Three equal posts hold a motor's mounting plate 60 mm above milled pads in a robot's arm frame, and they are also the main path for the motor's heat, so together they may resist it with no more than 0.6 K/W. Each pad is about 18 mm across with an M8 thread 12.5 mm deep; on top, an M6 screw through a 6.6 mm slot clamps the plate, which slides to tension a belt. One post stands between the two runs of that belt, 34 mm apart, and the yearly need is 4,500 posts.

Heat settles the material. Aluminium 6061-T6 conducts about 170 W/m K, about three times as much as steel, so I turn the posts from hexagon bar and leave them bare to keep the end faces conducting.

Bar of 17 mm across flats has 250 mm² of section. Three posts 60 mm long then resist with 0.06 / (170 × 3 × 250 × 10⁻⁶) = 0.47 K/W. The corners measure 19.6 mm, which leaves about 7 mm to the belt on each side.

The hexagon also takes a spanner, so no flats need milling.

An M8 stud, 11 mm long, is turned in one piece with the post. It ends short of the thread's bottom, and a 2.5 mm relief at its root lets the shoulder seat flat on the pad. The top has an M6 thread 12 mm deep, twice the screw's diameter, because it is cut in aluminium.

CAD program (CadQuery, mm):

```python
"""Lift post. Aluminium: the three lead the lift motor's heat into the frame at 0.5 K/W."""

import math
import cadquery as cq

PITCH = {3: 0.5, 4: 0.7, 5: 0.8, 6: 1, 8: 1.25, 10: 1.5}
LEAD_IN = 0.5
TAPS = {"lift post": (6, 12)}
LIFT_POST = 60
LIFT_POST_AF, LIFT_STUD, LIFT_RELIEF = 17, (8, 11), (6.1, 2.5)  # stud: thread, length; relief: diameter, width


def tap_drill(size):
    return round(size - PITCH[size] + 0.01, 1)


def tapped(body, size, depth):
    """Blind threads that start at the top and run down, drilled two pitches deeper."""
    return body.faces(">Z").workplane().cboreHole(tap_drill(size), size, depth, depth + 2 * PITCH[size])


def make_post(across, length, stud, relief, thread):
    """A hexagon pillar with a stud below and a thread on top."""
    (size, reach), (d, width) = stud, relief
    post = (
        cq.Workplane("XY")
        .polygon(6, across / math.cos(math.pi / 6))
        .extrude(length)
        .faces("<Z").workplane()
        .circle(d / 2)
        .extrude(width)
        .faces("<Z").workplane()
        .circle(size / 2)
        .extrude(reach - width)
        .faces("<Z").edges()
        .chamfer(LEAD_IN)
    )
    return tapped(post, *thread)


result = make_post(LIFT_POST_AF, LIFT_POST, LIFT_STUD, LIFT_RELIEF, TAPS["lift post"])
```
